Two oil lines at up to 38 MPa must pass from the crusher's head to a frame that turns endlessly below it. Design the fixed half of that joint.

Datum: slew axis and the head's top face, z up.
- The head has a 170 mm bore and M12 threads at (±88, ±70).
- The turning spindle is 80 mm in diameter. Its 20.5 mm ports lie at z = -75 (closing) and z = -137 (opening). Its port head begins at z = -200.5. A plate on its top, 86 mm across, rests on your part at z = 12.
- A valve block sits on top at z = 35, with outlets at (-45.5, -47), 28 mm, and (-45.5, 47), 24 mm. It needs M10 threads at x = ±63, y = 0 and ±89, and 12 mm dowels at (0, ±80), because an oil pipe pushes it sideways with up to 43 kN.
- A 170 mm dust seal runs on your outside from z = -111 to -121.

Build 60 a year.

The part is round except for its flange, so I turn it with all its grooves, then mill the flange to a 200 mm square and drill it. Two ring grooves, 92 mm in diameter and 40 mm wide, face the spindle's ports at every angle. Three rotary seals lie above, between and below them. Their grooves are 9 mm wide, for a 6 mm seal and a 1.5 mm back-up ring on each side. Guide bands at both ends keep the spindle off the 80.5 mm bore.

The vertical lines have to fit between the grooves and the 170 mm outside. The 28 mm one leaves only about 5.5 mm of wall on either side. Where the drillings break into the grooves I estimate 450 MPa, still to be tested, so the steel is 42CrMo4, quenched and tempered. Each cross drilling comes from the far side through the bore, and its mouth is plugged.

The part in FreeCAD (millimetres):

```python
"""Joint housing."""

import FreeCAD as App
import Part
from FreeCAD import Vector
from math import atan2, cos, degrees, hypot, radians, sin

LEAD_IN = 1
RUNNING = 0.1
BACK_UP_T = 1.5
JOINT_D, JOINT_L, JOINT_FLANGE, JOINT_FLANGE_D, JOINT_FLANGE_T = 170, 200, 200, 258, 35
COLLAR_D, COLLAR_L = 148, 20
OUTLET_X = 45.5
OUTLET_Y = 47
OUTLET_DS = (28, 24)
VALVE_SCREWS, JOINT_SCREWS = [(x, y) for x in (63, -63) for y in (89, 0, -89)], (88, 70)
VALVE_DOWELS, VALVE_DOWEL_D, VALVE_DOWEL_L = [(0, 80), (0, -80)], 12, 24  # they take a pipe's 43 kN of side thrust
SPINDLE_D = 80
HOUSING_BORE = 80.5
SPINDLE_BANDS, SPINDLE_BAND_D, SPINDLE_BAND_W = (-186, -20), 83, 15
RING_GROOVES, RING_GROOVE_D, RING_GROOVE_W = (-75, -137), 92, 40  # closing and opening oil
ROTARY_SEALS, ROTARY_SEAL_D, ROTARY_SEAL_W = (-168, -106, -44), 92, 6
HANGER_D = 86
HANGER_Z = 12
DOWN = Vector(0, 0, -1)
COARSE = {8: 1.25, 10: 1.5, 12: 1.75, 16: 2}


def polar(radius, angle):
    return (radius * cos(radians(angle)), radius * sin(radians(angle)))


def corners(x, y):
    return [(x, y), (-x, y), (-x, -y), (x, -y)]


def half_section(*steps):
    """The section of a turned piece about z, through points (diameter, z)."""
    points = [Vector(d / 2, 0, z) for d, z in steps]
    return Part.Face(Part.makePolygon(points + points[:1]))


def band(inside, outside, start, width):
    """The section of a ring or groove that runs from z = start up."""
    return half_section((inside, start), (outside, start), (outside, start + width), (inside, start + width))


def turned(section):
    return section.revolve(Vector(0, 0, 0), Vector(0, 0, 1), 360)


def drilling(
    at,
    along,
    d,  # of a tapped hole, the thread's major diameter
    depth,
    thread=0,  # depth of the thread
    pitch=0,
    pointed=False,  # the drill's point breaks into another passage
):
    """The solids to cut away for a hole."""
    core = round((d - pitch) * 20) / 20  # the drill's diameter, in steps of 0.05
    cutters = [Part.makeCylinder(core / 2, depth, at, along)]
    if thread:
        cutters.append(Part.makeCylinder(d / 2, thread, at, along))
    if pointed:
        cutters.append(Part.makeCone(core / 2, 0, 0.3 * core, at + along * depth, along))
    return cutters


def tapped(at, along, d, thread, depth=None, pitch=None, pointed=False):
    pitch = pitch or COARSE[d]
    return drilling(at, along, d, depth or thread + 3 * pitch, thread, pitch, pointed)


def square_off(piece, across, start, length):
    """Mills the piece to a square about z."""
    waste = Part.makeBox(3 * across, 3 * across, length, Vector(-1.5 * across, -1.5 * across, start))
    waste = waste.cut(Part.makeBox(across, across, length, Vector(-across / 2, -across / 2, start)))
    return piece.cut(waste)


OUTLETS = [(-OUTLET_X, -OUTLET_Y), (-OUTLET_X, OUTLET_Y)]


def housing_blank():
    body = JOINT_D - RUNNING
    blank = turned(half_section(
        (HOUSING_BORE + 2 * LEAD_IN, -JOINT_L), (COLLAR_D, -JOINT_L), (COLLAR_D, COLLAR_L - JOINT_L),
        (body - 2 * LEAD_IN, COLLAR_L - JOINT_L), (body, COLLAR_L - JOINT_L + LEAD_IN), (body, 0),
        (JOINT_FLANGE_D, 0), (JOINT_FLANGE_D, JOINT_FLANGE_T), (HANGER_D + 2, JOINT_FLANGE_T),
        (HANGER_D + 2, HANGER_Z), (HOUSING_BORE, HANGER_Z), (HOUSING_BORE, LEAD_IN - JOINT_L)))
    for places, root, width in ((RING_GROOVES, RING_GROOVE_D, RING_GROOVE_W), (ROTARY_SEALS, ROTARY_SEAL_D, ROTARY_SEAL_W + 2 * BACK_UP_T),
                                (SPINDLE_BANDS, SPINDLE_BAND_D, SPINDLE_BAND_W)):
        for z in places:
            blank = blank.cut(turned(band(SPINDLE_D, root, z - width / 2, width)))
    return blank


HOUSING_PLUGS = [  # each is drilled from the far side, across the bore, and joins a ring groove to its line
    tapped(Vector(*polar(-JOINT_D / 2, angle), z), Vector(*polar(1, angle), 0), size, 18, JOINT_D / 2 + hypot(*p), pitch, pointed=True)
    for p, z, (size, pitch) in zip(OUTLETS, RING_GROOVES, ((30, 1.5), (27, 2))) for angle in [degrees(atan2(p[1], p[0]))]
]
HOUSING_HOLES = [
    *[drilling(Vector(*p, JOINT_FLANGE_T), DOWN, d, JOINT_FLANGE_T - z + d / 2 + 2) for p, d, z in zip(OUTLETS, OUTLET_DS, RING_GROOVES)],
    *[drilling(Vector(*p, JOINT_FLANGE_T), DOWN, 13.5, JOINT_FLANGE_T) for p in corners(*JOINT_SCREWS)],
    *[tapped(Vector(*p, JOINT_FLANGE_T), DOWN, 10, 23) for p in VALVE_SCREWS],
]
HOUSING_DOWEL_HOLES = [drilling(Vector(*p, JOINT_FLANGE_T), DOWN, VALVE_DOWEL_D, VALVE_DOWEL_L / 2) for p in VALVE_DOWELS]

housing = square_off(housing_blank(), JOINT_FLANGE, 0, JOINT_FLANGE_T)
for hole in HOUSING_HOLES + HOUSING_PLUGS + HOUSING_DOWEL_HOLES:
    for cutter in hole:
        housing = housing.cut(cutter)

result = housing.removeSplitter()
Part.show(result)
```
